An infrared height sensor in a small drone looks down through an opening in the belly plate, and this part closes that opening against dust and grass while letting the sensor's light out and back. Taking the centre of the opening on the plate's outer face as datum, with z upward into the craft, the opening is 12.7 × 6.7 mm with 2.05 mm corners, the plate is 1.4 mm thick, the sensor's face lies at z 4.5 with its two 2.4 mm eyes 2.6 mm either side of centre along the long axis, and cooling fins more than 5.1 mm to either side hang down to z 2.7. It carries no load beyond a fingertip's push from outside, and 50,000 are needed a year.

The window has to pass infrared, sit flush outside, and not fall out or be pushed in. I mould it in smoke-tinted polycarbonate, which is tough; the tint's infrared transmission must be checked on the chosen grade.

The body is 12.6 × 6.6 mm, which leaves 0.05 mm all round for glue, and 1.4 mm thick so that it ends level with the plate's outer face. Inside, a flange of 14.2 × 8.2 × 1 mm overlaps the plate by about 0.75 mm. It sets the depth and gives the glue a flat face, but it can't resist an inward push, so the glue carries that.

The top of the flange is at 2.4 mm, 0.3 mm below the fins and 2.1 mm from the sensor. Both faces are flat, so that the eyes look straight down through them. Shallow conical recesses in the outer face, 0.4 mm deep and 3 mm either side of centre, would only do harm: with flat floors 2.4 mm across, as wide as the eyes, but 0.4 mm further out, they would leave about a fifth of each eye looking through a sloping side, which bends the light by more than 25°. The mould parts at the flange, so the piece needs no slides.

CAD program (CadQuery, mm):

```python
"""Height window."""

import cadquery as cq

WALL = 1.4  # thickness of the belly plate
RANGER_WINDOW = (12.6, 6.6)

window = (
    cq.Workplane("XY")
    .rect(*RANGER_WINDOW)
    .extrude(WALL)
    .edges("|Z")
    .fillet(2)
)
flange = (  # flange inside the plate
    cq.Workplane("XY")
    .workplane(offset=WALL)
    .rect(RANGER_WINDOW[0] + 1.6, RANGER_WINDOW[1] + 1.6)
    .extrude(1)
    .edges("|Z")
    .fillet(2.8)
)

result = window.union(flange)
```
